- Foot holder for the driver's canopy on a tracked drill rig; four per rig, 40 a year.
- The canopy's legs are steel tubes, 64 mm outside with a 6 mm wall. They stand on the rig's plates, which carry the downward load.
- Each leg has a level 13.5 mm cross hole, 32.5 mm above its foot, for an M12 x 100 bolt with a nut.
- The canopy, about 165 kg, is one welded frame and is lowered onto all four feet at once.
- The holder must stop the leg from shifting sideways or lifting.
- It is joined to a flat steel plate of 15 or 25 mm.

The leg already stands on the plate, so the holder only has to surround it and take a bolt. A plain ring does both. It is turned from S355, which welds to the deck or roof.

The bore is 65 mm, half a millimetre clear all round a 64 mm leg. That lets a leg slide in, but it doesn't take up the errors of a welded canopy, whose legs stand 1130 mm apart across the rig and 1920 mm along it and can be a few millimetres out. Holders welded down by measurement alone may therefore not take all four legs. They must be bolted onto the canopy's own legs first and tacked to the deck and roof with the canopy standing in its place; then it is lifted off and they are welded. The height of 65 mm puts the cross hole at the middle. The outside is 84 mm, which gives a 9.5 mm wall for the weld and the bolt. Across 84 mm the M12 x 100 bolt has 16 mm left for its nut.

The 13.5 mm hole goes through both walls in line with the leg's own. With the bolt out, a hoist lifts the canopy away.

The part in build123d (millimetres):

```python
"""Hoop socket."""

from build123d import *

CLEAR = {4: 4.5, 6: 6.6, 8: 9, 10: 11, 12: 13.5, 16: 17.5, 20: 22, 24: 26, 27: 30}
HOOP_D = 64
SOCKET_D = 84
SOCKET_H = 65
UP, DOWN = (Align.CENTER, Align.CENTER, Align.MIN), (Align.CENTER, Align.CENTER, Align.MAX)


def holes(d, *points):
    with Locations(*points):
        Cylinder(d / 2, 4000, mode=Mode.SUBTRACT)


def bores(d, depth, *places):
    """Holes that run down from each place."""
    with Locations(*places):
        Cylinder(d / 2, depth, align=DOWN, mode=Mode.SUBTRACT)


def round_bar(d, z0, z1, *points):
    with Locations(*[(x, y, z0) for x, y in points or [(0, 0)]]):
        Cylinder(d / 2, z1 - z0, align=UP)


def round_tube(d, wall, length):
    round_bar(d, 0, length)
    holes(d - 2 * wall, (0, 0))


def left(y, *points):
    return [Pos(x, y, z) * Rot(-90, 0, 0) for x, z in points]


with BuildPart() as piece:
    round_tube(SOCKET_D, (SOCKET_D - HOOP_D - 1) / 2, SOCKET_H)
    bores(CLEAR[12], 2 * SOCKET_D, *left(SOCKET_D, (0, SOCKET_H / 2)))

result = piece.part
```
